- Datum: ground z 0, centre line x = y = 0, front −x; mm. 150,000 a year.
- Job: front half of a toy jet robot's fuselage; carries the main wheels and closes round the turning nose.
- Rear shell at x 0: half width 17.5 at z 20, 27.8 at z 50, 31.9 at z 90; top z 122. Its Ø5.4 bosses end at x 3: y ±20.1, z 111.2; y ±11.9, z 31.4. Screws 2.6 × 8.
- Nose: neck Ø21; collar Ø29, z 113.4 to 119.2; lug below it, radius 9 to 14.2, 10 wide, to stop after 180°.
- Post 10 × 3.6, z 97.5 (waist 6.8) and 107; key to x −3.6.
- Axle Ø3 at x −32, z 71; wheels Ø22.6, |y| 14.9 to 32.6.
- Axle cover 22 wide, z 54.7 to 87; screw z 62.7; hook 12 wide on top.
- Reed 3.5 wide, y 18.3, z 71; head at x 3 must stay in.
- Wing roots enter both sides, z 9.7 to 96.5; each has a lug, x 0 to −2.5, |y| 29 to 32.3, z 94.5 to 97.3.
- 67 N on a wheel; 910 mm drop.

The wheels, cover and screws are reached from the front, and the nose and post from behind. An ABS injection moulding drawn along x serves both sides. The wall is 2 mm, 1.8 mm round the wheel arches, 1.7 mm behind the axle cover, 1.4 mm behind the grooves of the vents, and 2.5 mm in the top plate that holds the collar down.

The wheel arches have a radius of 12.7 mm, 1.4 mm more than the wheels. Between them, two saddles 5 mm wide back the axle, and a recess takes the cover flush with the chest. A boss behind it takes the cover's screw.

A chimney round the reed ends 0.1 mm from its head, so closing the shells traps it without a fastener. Two ribs below the collar stop the lug at either end of the half turn. The slots for the post have a notch for its key, so the post goes in only one way round. The four body screws sit in deep wells, whose sockets also centre the rear shell's bosses. The keel and the three vents are styling.

The part in CadQuery (millimetres):

```python
"""Belly shell. The blue front of the lower body: keel, wheel arches, the seat of the axle cover and the reed's chimney."""

import math
import cadquery as cq

LEFT = -1
RIGHT = 1
FAR = 45  # past any wall of a shell
WALL = 2.0
THICK_WALL = 2.5
RIB = 1.3
DRAFT, SHUT_OFF = 0.6, 3.2  # on walls; on edges where the mould closes steel on steel
PLAY, SLIDE_PLAY, SEAT_PLAY = 0.15, 0.25, 0.1
LEAD = 0.4
WIDE_LEAD = 0.8
SCREW_LENGTH = 8
CLEAR_D, PILOT_D, WELL_BORE, WELL_D, BOSS_D = 3.0, 2.1, 5.7, 8.5, 5.4
WELL_FLOOR, SOCKET_DEPTH, PILOT_GRIP = 1.7, 1.5, 6.9
HULL = [(2, 3, 3), (4, 7, 6.8), (10, 12.3, 11.8), (20, 17.5, 17), (30, 21.7, 21.2), (40, 25.1, 24.4), (50, 27.8, 26.9), (60, 29.7, 28.9),
        (70, 31, 30.3), (80, 31.7, 31.1), (90, 31.9, 31.3), (100, 31.7, 31.3), (112, 30.8, 31.3), (126, 29.1, 31.1)]
CHEST_FULLNESS, CHEST_FROM, CHEST_TO = 2.9, 15, 95
BODY_TOP, CHEST_EDGE_R = 122, 1.2
KEEL_X, KEEL_Z, KEEL_HALF, KEEL_R = -20.6, (2.4, 38), 3.5, 3
VENT_Z, VENT_HALF, VENT_WIDTH, VENT_DEPTH = (40.5, 44, 47.5), 10.5, 1.8, 0.6
BODY_SCREWS = [(20.1, 111.2), (11.9, 31.4)]  # y, z
BODY_SCREW_X = 1.3
DECK_RIB_Y, DECK_TIE_Y, DECK_RIB_Z = (-9.2, 0, 9.2), 17.9, (110, 121)
AXLE_X = -32
AXLE_Z = 71
AXLE_D = 3
TOOTH_R = 9
ARCH_R, ARCH_IN = 12.7, 14.3
COVER_HALF = 11
COVER_Z = (54.7, 87)
COVER_T = THICK_WALL
COVER_CORNER = 1.5
COVER_SCREW, SADDLE_Y = (-27, 0, 62.7), (5.5, 10.5)
HOOK_X = (-26.8, -24.8)
HOOK_HALF = 6
SWING_PLAY = 0.45
REED_Y = 18.3
REED_WIDTH = 3.5
REED_HEAD_X = (3, 13)
REED_ROOM = 4
CHIMNEY_HALF = REED_WIDTH / 2 + 0.8
WING_STATIONS = [(6, 96.5, 56), (31, 96.5, 56), (38, 90.7, 56), (62.9, 63, 56), (63.7, 57.1, 49.5), (77, 44.4, 37)]
WING_T, WING_THINS, WING_BELLY_Z = 12.4, 0.088, 26  # half thickness on the centre line, its loss a millimetre of span, and where it swells
WING_END, TRAILING_Z, TRAILING_T, TRAILING_R = 75, 9.7, 5.1, 1.2
WING_LUG = ((0, -2.5), (-32.3, -29), (94.5, 97.3))
NECK_R = 10.5
COLLAR_R = 14.5
STOP_LUG = 5
STOP_FROM = 9
STOP_Z = (110.8, 113)
POST_HALF = 5
POST_T = 3.6
POST_WAIST = 3.4
POST_RIB_Z = (97.5, 107)
POST_RIB_HALF = 9
POST_KEY_X = -3.6


def tan(degrees):
    return math.tan(math.radians(degrees))


def about(centre, half):
    return centre - half, centre + half


def grown(span, by):
    return span[0] - by, span[1] + by


def sided(span, side):
    return tuple(sorted(side * v for v in span))


def block(x, y, z, draft=DRAFT):
    """A box that narrows along x from the first value of that span to the second; a negative draft widens it."""
    start, end = x if draft >= 0 else x[::-1]
    length = abs(end - start)
    grow = 2 * length * tan(max(-draft, 0))
    plane = cq.Plane((start, sum(y) / 2, sum(z) / 2), (0, 1, 0), (math.copysign(1, end - start), 0, 0))
    return cq.Workplane(plane).rect(abs(y[1] - y[0]) + grow, abs(z[1] - z[0]) + grow).extrude(length, taper=abs(draft))


def rib(x, y, z):
    """A rib, sized at its tip, that widens toward its root."""
    return block(x, y, z, -DRAFT)


def half_slab(z, y=(-99, 99), past=0):
    """The front side of the seam between two heights, with their draft."""
    return block((past, -FAR), y, z)


def peg(plane, d, length, draft=DRAFT):
    """A round pin that stands on the plane, and widens by the draft."""
    if draft:
        pin = cq.Solid.makeCone(d / 2, d / 2 + length * tan(draft), length, plane.origin, plane.zDir)
    else:
        pin = cq.Solid.makeCylinder(d / 2, length, plane.origin, plane.zDir)
    return cq.Workplane(obj=pin)


def drum_y(x, z, r, y):
    return peg(cq.Plane((x, y[0], z), (0, 0, -1), (0, 1, 0)), 2 * r, y[1] - y[0], 0)


def facing(x, y, z):
    return cq.Plane((x, y, z), (0, 0, 1), (-1, 0, 0))


def raised(seat, by):
    return cq.Plane(seat.origin + seat.zDir * by, seat.xDir, seat.zDir)


def beyond_floor(seat, depth=0):
    return cq.Plane(seat.origin - seat.zDir * (WELL_FLOOR + depth), seat.xDir, seat.zDir * -1)


def well(seat):
    return peg(raised(seat, -WELL_FLOOR - SOCKET_DEPTH), WELL_D, FAR)


def well_holes(seat):
    """Room for the head, the shank and the tip of the boss."""
    return [peg(seat, WELL_BORE, FAR), peg(raised(seat, -WELL_FLOOR - 1), CLEAR_D, WELL_FLOOR + 2, 0),
            peg(beyond_floor(seat), BOSS_D + 2 * PLAY, SOCKET_DEPTH + 0.1, 3)]


def pilot_hole(seat, depth):
    """Drafted; it has its size half way along the thread."""
    hole = peg(beyond_floor(seat), PILOT_D + PILOT_GRIP * tan(DRAFT), depth, -DRAFT)
    return hole.union(peg(beyond_floor(seat, -0.2), PILOT_D + 1, 0.8, -35))


BODY_SEATS = [facing(BODY_SCREW_X, s * y, z) for y, z in BODY_SCREWS for s in (LEFT, RIGHT)]
COVER_SEAT = facing(*COVER_SCREW)


def hull_rows(inset):
    """Height, half width and belly depth at even steps, inset from the skin."""
    guide, rows = cq.Edge.makeSpline([cq.Vector(depth, half, z) for z, half, depth in HULL]), []
    for k in range(25):
        point, way = guide.positionAt(k / 24), guide.tangentAt(k / 24)
        lean = math.atan2(way.y, way.z)
        rows.append((point.z + inset * math.sin(lean), point.y - inset * math.cos(lean), point.x - inset * math.cos(lean)))
    return rows


def belly_section(z, half, depth, past):
    """Round at the tail, full and flat at the chest."""
    blend = min(max((z - CHEST_FROM) / (CHEST_TO - CHEST_FROM), 0), 1)
    power, points = 2 + (CHEST_FULLNESS - 2) * blend * blend * (3 - 2 * blend), []
    for k in range(15):
        c, s = math.cos(math.pi * k / 14), math.sin(math.pi * k / 14)
        reach = (abs(c) ** power + abs(s) ** power) ** (-1 / power)
        points.append(cq.Vector(past - (depth + past) * s * reach, (half - depth * s * reach * tan(1)) * c * reach, z))
    step = (points[1] - points[0]).Length
    tangents = [cq.Vector(way, -tan(1), 0) * step for way in (-1, 1)]
    skin = cq.Edge.makeSpline(points, tangents=tangents, parameters=list(range(15)), scale=False)
    return cq.Wire.assembleEdges([skin, cq.Edge.makeLine(points[-1], points[0])])


def hull(inset=0):
    """The lower body in front of the seam, or the room inside it."""
    past = 0.5 if inset else 0
    solid = cq.Solid.makeLoft([belly_section(*row, past + 0.5) for row in hull_rows(inset)])
    return cq.Workplane(obj=solid).intersect(half_slab((-FAR, BODY_TOP - inset * THICK_WALL / WALL), past=past))


def aerofoil(inset=0):
    """The uncut left wing in front of the seam."""
    past, tail = 0.5 if inset else 0, TRAILING_Z + inset
    sections = []
    for y, lead, flat in WING_STATIONS:
        low, high, lead = TRAILING_T - inset * 0.85, WING_T - WING_THINS * y - inset, lead - 1.4 * inset
        edge_z = tail + low * tan(SHUT_OFF)
        sections.append(
            cq.Workplane("XZ", origin=(0, -y, 0))
            .moveTo(1, tail)
            .lineTo(TRAILING_R - low, edge_z)
            .bezier([(-low, edge_z), (-low, tail + TRAILING_R)], includeCurrent=True)
            .bezier([(-high, WING_BELLY_Z), (-high, flat)], includeCurrent=True)
            .bezier([(-high, flat + 0.62 * (lead - flat)), (-high * 0.72, lead), (1, lead)], includeCurrent=True)
            .close()
            .val()
        )
    wing = cq.Workplane(obj=cq.Solid.makeLoft(sections, True))
    return wing.intersect(half_slab((0, BODY_TOP), y=(inset - WING_END, FAR), past=past))


def swivel_bore():
    return cq.Workplane("XY", origin=(0, 0, BODY_TOP - 2 * WALL)).circle(NECK_R + PLAY).extrude(2 * WALL + 1)


def post_ribs():
    """Two slotted ribs with funnels, which key the centre post; the lower one stands in its waist."""
    return [rib((-SEAT_PLAY, -FAR), about(0, POST_RIB_HALF), about(z, RIB / 2))
            .cut(post_slot(half, about(z, WALL)))
            .cut(block((0, -WIDE_LEAD - 2 * SEAT_PLAY), about(0, half + WIDE_LEAD + 2 * SEAT_PLAY), about(z, WALL), draft=45))
            for z, half in zip(POST_RIB_Z, (POST_WAIST, POST_HALF))]


def deck_ribs(start, tie_start):
    """They hold the top of the body down when the nose is levered."""
    return ([rib((-start, -FAR), about(y, RIB / 2), DECK_RIB_Z) for y in DECK_RIB_Y]
            + [rib((-tie_start, -FAR), about(s * DECK_TIE_Y, RIB / 2), (BODY_SCREWS[0][1], DECK_RIB_Z[1])) for s in (LEFT, RIGHT)])


def post_slot(half, z):
    """The slots in front have a notch for the post's key, so that the post can't go in back to front."""
    slot = block((1, -POST_T / 2 - SEAT_PLAY), about(0, half + SEAT_PLAY), z, draft=0)
    return slot.union(block((0, POST_KEY_X - SLIDE_PLAY), about(0, RIB / 2 + LEAD), z, draft=0))


def keel(inset=0):
    blade = block((0.5 if inset else 0, KEEL_X + inset), about(0, KEEL_HALF + 0.3 - inset), (KEEL_Z[0] + inset, KEEL_Z[1]), draft=1)
    return blade.edges().filter(lambda e: e.Center().x < -1 and e.Center().z < KEEL_Z[1] - 1).fillet(KEEL_R - inset)


def wheel_arches(grow=0):
    """The hollows that the main wheels run in."""
    return [drum_y(AXLE_X, AXLE_Z, ARCH_R + grow, sided((1, FAR), s))
            .intersect(rib((AXLE_X + ARCH_R + 2 * WALL, -FAR), sided((ARCH_IN + PLAY - grow, FAR), s), (0, BODY_TOP)))
            for s in (LEFT, RIGHT)]


def cover_patch(grow, swing=0):
    """The outline of the axle cover, drawn through the belly."""
    return (
        cq.Workplane(facing(AXLE_X + ARCH_R, 0, (sum(COVER_Z) - swing) / 2))
        .rect(COVER_Z[1] - COVER_Z[0] + swing + 2 * grow, 2 * (COVER_HALF + grow))
        .extrude(FAR / 2)
        .edges("|X")
        .fillet(COVER_CORNER + grow)
    )


def cover_recess(grow=0):
    return (
        cover_patch(PLAY + grow, SWING_PLAY)
        .cut(hull(COVER_T + grow))
        .union(peg(raised(COVER_SEAT, -WELL_FLOOR - grow), WELL_D + 2 * (PLAY + SWING_PLAY + grow), 4 * WALL))
    )


def hook_way():
    return block((-FAR / 1.5, HOOK_X[1]), about(0, HOOK_HALF + 2 * PLAY), (COVER_Z[1] - 2.8 * WALL, COVER_Z[1] + SEAT_PLAY))


def belly_room(wall):
    room = hull(wall).union(keel(wall))
    for tool in [*wheel_arches(wall - 0.2), cover_recess(wall - 0.3)]:
        room = room.cut(tool)
    return room


def wing_lug(grow=0):
    x, y, z = WING_LUG
    return block((grow, x[1] - grow), grown(y, 10 * grow), grown(z, grow), draft=2)


def reed_way():
    """The bore of the chimney, with a funnel for the reed's tip."""
    mouth = REED_HEAD_X[0]
    bore = block((mouth, AXLE_X + TOOTH_R), about(REED_Y, CHIMNEY_HALF), about(AXLE_Z, REED_ROOM))
    return bore.union(block((mouth, mouth - WIDE_LEAD), about(REED_Y, CHIMNEY_HALF + LEAD + SEAT_PLAY),
                            about(AXLE_Z, REED_ROOM + LEAD + SEAT_PLAY), draft=45))


stops = [rib((-STOP_LUG, -FAR), sided((STOP_FROM, BODY_SCREWS[0][0]), s), STOP_Z) for s in (LEFT, RIGHT)]  # the stops of the swivel
fittings = well(BODY_SEATS[0])
for fitting in [*[well(seat) for seat in BODY_SEATS[1:]], *post_ribs(), *deck_ribs(COLLAR_R + 0.8, SEAT_PLAY), *stops]:
    fittings = fittings.union(fitting)
fittings = fittings.intersect(hull(WALL / 2).union(block((0, FAR), about(0, FAR), (0, BODY_TOP))))

chimney = rib((REED_HEAD_X[0] - SEAT_PLAY, AXLE_X), about(REED_Y, CHIMNEY_HALF + RIB), about(AXLE_Z, REED_ROOM + RIB))
for arch in wheel_arches(WALL / 2):
    chimney = chimney.cut(arch)

vents = (
    cq.Workplane("YZ")
    .pushPoints([(0, z) for z in VENT_Z])
    .slot2D(2 * VENT_HALF, VENT_WIDTH)
    .extrude(-FAR)
    .cut(hull(VENT_DEPTH))
)

shell = hull().faces(">Z").edges("not |Y").fillet(CHEST_EDGE_R).union(keel())
for hollow in [*wheel_arches(), cover_recess(), vents, belly_room(WALL)]:
    shell = shell.cut(hollow)
wing = aerofoil(-PLAY).union(wing_lug(PLAY))
shell = shell.cut(wing).cut(wing.mirror("XZ"))
shell = shell.union(fittings).union(chimney)
shell = shell.union(peg(beyond_floor(COVER_SEAT, 1), BOSS_D + 0.4, SCREW_LENGTH - WALL, -DRAFT))
for s in (LEFT, RIGHT):  # saddles behind the axle
    shell = shell.union(block((COVER_SCREW[0] + 0.7, AXLE_X + AXLE_D / 2 + PLAY), sided(SADDLE_Y, s), about(AXLE_Z, AXLE_D / 2)))
for seat in BODY_SEATS:
    for hole in well_holes(seat):
        shell = shell.cut(hole)
for hole in [swivel_bore(), reed_way(), hook_way(), pilot_hole(COVER_SEAT, SCREW_LENGTH)]:
    shell = shell.cut(hole)

result = shell
```
